Two lugs of a pipe clamp lie side by side and need a permanent hinge pin. Measure along the pin from the outer face of the first lug.

- First lug: 0 to 8.85 mm, hole 5.6 mm. It must always turn freely.
- Second lug: 9.15 to 18 mm, hole 5.5 mm as far as 15.5 mm, then 4 mm to the outer face. The pin is to be fast in this one.
- Both lugs are rounded to 6.5 mm radius about the pin, and the heads should stay within that.

The lugs pull across the pin in opposite directions with 2.0 kN each time the clamp is tightened. The first lug's side play should stay under 1 mm in all. The clamp is washed, wiped with ethanol and autoclaved at 121 °C. The yearly need is 50,000.

All the load crosses the pin at one plane, between the lugs, so the full shank has to pass there. At 5.45 mm it carries 2,000 / 23.3 = 86 MPa in shear, and fits the second lug with 0.05 mm to spare.

The shank is 15.9 mm long and ends in a shoulder that lands on the step at 15.5 mm. That leaves 0.4 mm free under the first head, so the first lug cannot be pinched. With the 0.3 mm between the lugs, its side play is 0.7 mm. Beyond the shoulder a 4 mm tenon, 2.5 mm long, fills the small hole, and its tail is riveted over the outer face.

Drawn 304 wire withstands the washing and yields at about 350 MPa. Cold heading forms the first dome and the tenon with no cutting. The second dome is set orbitally at about 3 kN; the shank yields only at 350 × 23.3 = 8.2 kN, so it does not swell. Both heads are 6.8 mm across, inside the lugs' outline.

The model, in CadQuery:

```python
"""Hinge rivet, as set. Z = 0 is the underside of the first head, 0.4 mm outside the first lug's outer face.
The pin runs towards -Z, so a place x mm along it in the brief is at Z = -(x + 0.4)."""

import math

import cadquery as cq

BAND_W = 18
HEAD_D, HEAD_H, HEAD_RIM, RIM_R = 6.8, 2.1, 0.5, 0.2
SET_H, SET_RIM, SET_R = 2.3, 0.9, 0.6  # the dome that is set after fitting
TENON_L, PIN_PLAY, END_PLAY = 2.5, 0.05, 0.4
HINGE_HOLE = 5.5
HINGE_TENON = 4
HINGE_D = HINGE_HOLE - PIN_PLAY
GRIP = BAND_W + END_PLAY
head_d = HEAD_D
shank_d = HINGE_D
tenon_d = HINGE_TENON

r, shank, tenon, shoulder = head_d / 2, shank_d / 2, tenon_d / 2, TENON_L - GRIP


def dome_mid(rise):
    """Middle of a dome's arc: distance from the axis, and depth below the crown."""
    chord = math.hypot(r, rise)
    return chord / 2, chord * (chord - r) / (2 * rise)


head_x, head_drop = dome_mid(HEAD_H - HEAD_RIM)
set_x, set_drop = dome_mid(SET_H - SET_RIM)

profile = (
    cq.Workplane("XY")
    .moveTo(0, HEAD_H)
    .threePointArc((head_x, HEAD_H - head_drop), (r, HEAD_RIM))
    .lineTo(r, 0)
    .lineTo(shank, 0)
    .lineTo(shank, shoulder)
    .lineTo(tenon, shoulder)
    .lineTo(tenon, -GRIP)
    .lineTo(r, -GRIP)
    .lineTo(r, -GRIP - SET_RIM)
    .threePointArc((set_x, -GRIP - SET_H + set_drop), (0, -GRIP - SET_H))
    .close()
)

set_corners = cq.selectors.BoxSelector(
    (r - 0.1, -GRIP - SET_RIM - 0.1, -1), (r + 0.1, -GRIP + 0.1, 1)
)
head_corners = cq.selectors.BoxSelector((r - 0.1, -0.1, -1), (r + 0.1, HEAD_RIM + 0.1, 1))

section = (
    cq.Sketch()
    .face(profile.val())
    .vertices(set_corners)
    .fillet(SET_R)
    .reset()
    .vertices(head_corners)
    .fillet(RIM_R)
    .reset()
)

result = cq.Workplane("XZ").placeSketch(section).revolve(360, (0, 0), (0, 1))
```
